While a circuit breaker is closed, a vertical bolt must stop its truck from being cranked along, against a thrust of 6 kN. Heights count from the top of a 10 mm thick S355 bar that slides beneath: its notch is 7 mm deep, a fixed guide above has a 10.2 mm bore from 0.5 to 32 mm and an 8.2 mm bore from there to 50.5 mm, and the closed breaker's lever comes down to 124.7 mm. The lever pushes the bolt down 7 mm, 5 mm of it into the notch; a spring of 9.2 mm bore, standing 35 mm long on the guide, lifts it clear again, and the bolt can be fitted only from below, in each of 1,200 breakers a year.

The thrust crosses the bolt in the 0.5 mm gap between bar and guide, so this is a shear pin with a long push rod on top. The head is 10 mm across: 6,000 N / 78.5 mm² = 76 MPa. With the bolt down, 24.5 mm of the head is still inside the guide.

Above the head the stem is 8 mm. The step between them meets the narrowing of the guide's bore and stops the bolt 2 mm above the bar, and the spring fits round the stem. A groove of 6 mm diameter takes a clip that holds the spring's upper end. Because nothing above the head is thicker than the stem, the bolt goes in from below; the spring follows from above, and the clip is pushed on from the side. It is 129.7 mm long, to reach the lever.

A round bolt meets the notch's flat flank along a line. Heat-treated 42CrMo4 makes the softer bar take the mark, so the bolt keeps sliding. It is turned against a tailstock because it is slender, then blackened.

The model, in OpenSCAD:

```openscad
// Catch bolt, drawn raised. z = 0 lies 31 mm below the top of the bar.

$fn = 96;

CATCH_HEAD_D = 10;
CATCH_HEAD_Z = [33, 63];
CATCH_STEM_D = 8;
CATCH_STROKE = 7;
CATCH_GUIDE_Z = [31.5, 81.5];
MAIN = [117, 178];
MAIN_SWING = 40;
ARM_R = 36;
ARM_ANGLE = 160;
ARM_TIP_R = 10;
ROD_GUIDE_Z = 230;
ROD_CLIP_Z = 195;
LEAD_IN = 0.5;
CLIP = [6, 12, 0.7];  // DIN 6799 for the 8 mm shaft: groove, outside, thickness

CATCH_TOP_Z = MAIN[1] + ARM_R * sin(ARM_ANGLE + MAIN_SWING) - ARM_TIP_R + CATCH_STROKE;
CATCH_SPRING_Z = [CATCH_GUIDE_Z[1], CATCH_GUIDE_Z[1] + ROD_GUIDE_Z - ROD_CLIP_Z];
CATCH_CLIP_Z = CATCH_SPRING_Z[1] + CLIP[2];

groove = CLIP[0];
clip = CLIP[2];
seat = CATCH_CLIP_Z - clip - 0.05;

module bolt() {
    rotate_extrude()
        polygon([
            [0, CATCH_HEAD_Z[0]],
            [CATCH_HEAD_D / 2, CATCH_HEAD_Z[0]],
            [CATCH_HEAD_D / 2, CATCH_HEAD_Z[1]],
            [CATCH_STEM_D / 2, CATCH_HEAD_Z[1]],
            [CATCH_STEM_D / 2, seat],
            [groove / 2, seat],
            [groove / 2, CATCH_CLIP_Z],
            [CATCH_STEM_D / 2, CATCH_CLIP_Z],
            [CATCH_STEM_D / 2, CATCH_TOP_Z - LEAD_IN],
            [CATCH_STEM_D / 2 - LEAD_IN, CATCH_TOP_Z],
            [0, CATCH_TOP_Z]
        ]);
}

bolt();
```
